Each drive wheel of our delivery robot pokes up through a slot in the base plate, right beside the electronics. I need the roof and the front and rear walls of a box that keeps wet dirt from the tyre out.

Datum: top face of the plate, above the axle. The plate is 4.76 mm steel, and its slot is 180 mm long and 52 wide. The tyre is 165 in diameter and 45 wide, with its centre 42.3 below the datum; it rises another 12 and drops 14. Two flat steel side plates, 2.28 thick, will close the left and right sides and are cut to suit your part.

A spring tower stands 40 mm inboard of the wheel's middle plane, and the shell's wall 38.8 outboard. The box stays on the plate for life. It carries no load but flung grit and water. We need 400 a year.

The job is a splash wall, so one strip of steel sheet with two bends does it: up, across and down. It is laser-cut and braked, then welded to the steel plate and coated with it, which leaves no joint to leak.

Outside it is 190 mm long, so 185.4 inside, and the walls stand 2.7 mm clear of the slot at each end. At the top of its travel the tyre reaches 52.2 mm above the plate. The 65.2 mm height leaves 63.0 under the roof, and so 10.7 mm of air.

The width is 58 mm. With a 2.28 mm side plate set in at each edge, 53.4 remains: 4.2 mm on each side of the tyre, and just wider than the slot. The edges stay well inside the tower and the shell wall. I use 2.28 mm sheet like the side plates, so the welds to them join equal thicknesses; those to the base plate join 2.28 mm to 4.76.

The model, in FreeCAD:

```python
"""Wheel housing. With its two cheeks it shuts the tyre out of the base. Origin: over the axle, on the bottom plate.."""

import FreeCAD as App
import Part
from FreeCAD import Vector

MEDIUM = 2.28
BASE_T = 4.76
SKIRT_Z = 120
HOUSING_W, HOUSING_L, HOUSING_Z = 58, 190, 190
FLOOR_Z = SKIRT_Z + BASE_T


def block(width, length, height, radius):
    """Box centred over the origin, with its two top edges along x rounded."""
    box = Part.makeBox(width, length, height, Vector(-width / 2, -length / 2, 0))
    edges = [e for e in box.Edges
             if abs(e.CenterOfMass.z - height) < 1e-6 and abs(abs(e.CenterOfMass.y) - length / 2) < 1e-6]
    return box.makeFillet(radius, edges)


height = HOUSING_Z - FLOOR_Z
outside = block(HOUSING_W, HOUSING_L, height, 2 * MEDIUM)
inside = block(HOUSING_W + 2, HOUSING_L - 2 * MEDIUM, height - MEDIUM, MEDIUM)
housing = outside.cut(inside)

result = housing
Part.show(result)
```
